Users of a laboratory vacuum oven set pumping and purging with two needle valves on its front panel. This part is what their fingers turn.

- Hub: a knurled brass bush, 14 mm in diameter and 10 mm long, fixed inside this part with its rear end flush. It carries the valve's spindle.
- An M4 × 8 set screw enters the hub from the side, 6 mm from its rear end. Its outer end lies 11 mm from the axis. It must stay reachable and not catch fingers.
- Travel: three turns, moving 3 mm outward as the valve opens.
- Behind: a hexagon cap, 1.5 mm away when shut.
- Beside: the rim of a gauge, 19.5 mm from the valve's axis.
- Turned finely with two or three fingers.
- Outside plastic must stay below 80 °C; the panel is warm.
- 800 a year, two for each oven.

The knob needs a fine grip in a small space beside the gauge. I make it 29 mm in diameter, which leaves 5 mm to the gauge's rim in front view, and 13 mm high. Ten shallow flutes, 0.8 mm deep, keep fingers from slipping.

It is compression moulded in bakelite, which keeps its shape on a warm panel. The brass hub is moulded in, and the resin locks into its knurl, so no glue or press fit carries the torque. The 14 mm pocket round the hub is 10 mm deep, which leaves at least 2 mm of resin over its end.

The side narrows by 1 mm in diameter towards the front, so the knob leaves the mould freely. The front edge is rounded to 2 mm. A 17 × 5 mm recess, 1 mm deep, lies in the face.

A 4.5 mm side hole leads to the hub's set screw, whose end stays about 3 mm below the surface. In the mould, a pin through this hole lines up the hub and keeps resin out of its thread.

The model, in build123d:

```python
"""Valve knob."""

from build123d import *

CUT = Mode.SUBTRACT
CLEAR_M4 = 4.5
DIAL_SKIRT = 32
KNOB_D, KNOB_H = 29, 13
HUB_D = 14
HUB_L = 10
HUB_SCREW_Z = 6


def turned(steps, plane=Plane.XY, mode=Mode.ADD):
    """A solid of revolution about the plane's normal, from (diameter, height) pairs."""
    with BuildSketch(Plane(plane.location * Plane.XZ.location)) as section:
        Polygon((0, steps[0][1]), *[(d / 2, z) for d, z in steps if d], (0, steps[-1][1]), align=None)
    revolve(section.sketch, Axis(plane.origin, plane.z_dir), mode=mode)


def rod(d, start, end, mode=Mode.ADD):
    turned([(d, start), (d, end)], mode=mode)


def set_screw_hole(d):
    turned([(d, 0), (d, DIAL_SKIRT / 2)], Plane.XZ.shift_origin((0, 0, HUB_SCREW_Z)), CUT)


with BuildPart() as knob:
    turned([(KNOB_D, 0), (KNOB_D - 1, KNOB_H)])
    fillet(knob.edges().sort_by(Axis.Z)[-1], 2)
    with PolarLocations(KNOB_D / 2 + 4.2, 10):
        Cone(5, 5.5, KNOB_H, align=(Align.CENTER, Align.CENTER, Align.MIN), mode=CUT)
    with BuildSketch(Plane.XY.offset(KNOB_H)):
        SlotOverall(17, 5, rotation=70)
    extrude(amount=-1, taper=5, mode=CUT)
    rod(HUB_D, 0, HUB_L, CUT)
    set_screw_hole(CLEAR_M4)

result = knob.part
```
